- Closes the outer side of a chain case on a robot's turret. It comes off to oil, tension or change the chain.
- Case outline, from its lower rear corner (forward, up): 0,0; 290,0; 290,154; 414,220; 414,343; 52,343; 0,229 mm. Both corners at 414 are rounded at 74 mm, the top rear corners at 23 mm.
- Rim to bear on: 8 mm wide, 26 mm along the foot, in aluminium.
- Behind it: a turning shaft ends 2 mm inside the rim's face, the chain 3 mm and its fixed guide shoe 1.5 mm inside.
- Outside: a 4 mm guard plate is fixed at 228,209 and 364,209 mm with M5 screws.
- Load: knocks against door frames, a boot, a person's weight on one hand.
- Rain, mud and washing down. 40 a year.

With a shaft turning 2 mm behind it, this cover must not dish when someone leans on it, so thin folded sheet is out. A flat 5052 plate of 4 mm should hold without ribs, which a push test must confirm. Being flat, it is laser-cut and then only drilled and tapped.

The outline is the case's own, so no lip catches on a door frame. Twelve M4 button screws follow the middle of the 8 mm rim and the wider foot, and press the plate onto a film of liquid gasket.

The thickness also gives the guard its threads. Two M5 holes are tapped right through, with five turns each. An M5 × 8 screw through the 4 mm guard then ends level with the inner face and stays clear of the chain.

The outer edges are broken before painting, because hands meet them and paint is thin on a sharp corner.

The model, in OpenSCAD:

```openscad
// Right side cover. x points forward and z up; the case's lower rear corner lies at x = 0, z = 436, and the cover's inner face at y = -208.

$fn = 192;

TURRET_FRONT = 290;
TURRET_KNEE = 665;
TURRET_CROWN = 52;
HOOD_BEND = 23;
SHOULDER = [340, 705];
DRUM_R = 74;
CASE = [156, 208];
CASE_WALL = 8;
CASE_FOOT = 436;
CASE_CHIN = 590;
CHIN_SLOPE = 28;
SIDE_COVER = 4;
CLEARANCE = 4.5;  // for M4
GUARD_THREAD = 5;

function polar(radius, angle, centre = [0, 0]) = centre + radius * [cos(angle), sin(angle)];

function unit(v) = v / norm(v);

// The arc that rounds a corner [x, y, radius] between its neighbours.
function bend(before, corner, after) =
    let (
        here = [corner.x, corner.y],
        radius = corner.z,
        back = unit([before.x, before.y] - here),
        ahead = unit([after.x, after.y] - here),
        half = acos(back * ahead) / 2,
        centre = here + unit(back + ahead) * radius / sin(half),
        start = here + back * radius / tan(half) - centre,
        first = atan2(start.y, start.x),
        sweep = sign(cross(-back, ahead)) * (180 - 2 * half),
        steps = ceil($fn * abs(sweep) / 360)
    )
    [for (i = [0:steps]) polar(radius, first + sweep * i / steps, centre)];

// A face through corners [x, y, radius].
module outline(corners) {
    n = len(corners);
    polygon([
        for (k = [0:n - 1])
            each bend(corners[(k + n - 1) % n], corners[k], corners[(k + 1) % n])
    ]);
}

// Extrudes a sketch in x and z from y0 down to y1.
module across(y0, y1) {
    translate([0, y0, 0])
        rotate([90, 0, 0])
            linear_extrude(y0 - y1)
                children();
}

module holes(points, diameter) {
    for (p = points)
        translate(p)
            circle(d = diameter);
}

DRUM_FRONT = SHOULDER.x + DRUM_R;
DRUM_TOP = SHOULDER.y + DRUM_R;
CROWN = [[DRUM_FRONT, DRUM_TOP, DRUM_R], [TURRET_CROWN, DRUM_TOP, HOOD_BEND], [0, TURRET_KNEE, HOOD_BEND]];
CHIN_RISE = CASE_CHIN + (DRUM_FRONT - TURRET_FRONT) * tan(CHIN_SLOPE);
CHIN_CENTRE = [SHOULDER.x, CHIN_RISE + DRUM_R * tan(45 - CHIN_SLOPE / 2)];
CASE_LINE = [
    [0, CASE_FOOT, 3],
    [TURRET_FRONT, CASE_FOOT, 3],
    [TURRET_FRONT, CASE_CHIN, 11],
    [DRUM_FRONT, CHIN_RISE, DRUM_R],
    each CROWN
];
SIDE_GUARD_SCREWS = [[228, 645], [364, 645]];

inset = CASE_WALL / 2;
rim = [for (a = [-30, 15, 70]) polar(DRUM_R - inset, a, a >= 0 ? SHOULDER : CHIN_CENTRE)];
cover_screws = [
    each rim,
    [200, DRUM_TOP - inset],
    [75, DRUM_TOP - inset],
    [inset, 650],
    [inset, 555],
    [inset, 470],
    [115, CASE_FOOT + 8],
    [235, CASE_FOOT + 8],
    [TURRET_FRONT - inset, 475],
    [TURRET_FRONT - inset, 560]
];

across(-CASE[1], -CASE[1] - SIDE_COVER)
    difference() {
        outline(CASE_LINE);
        holes(cover_screws, CLEARANCE);
        holes(SIDE_GUARD_SCREWS, GUARD_THREAD);
    }
```
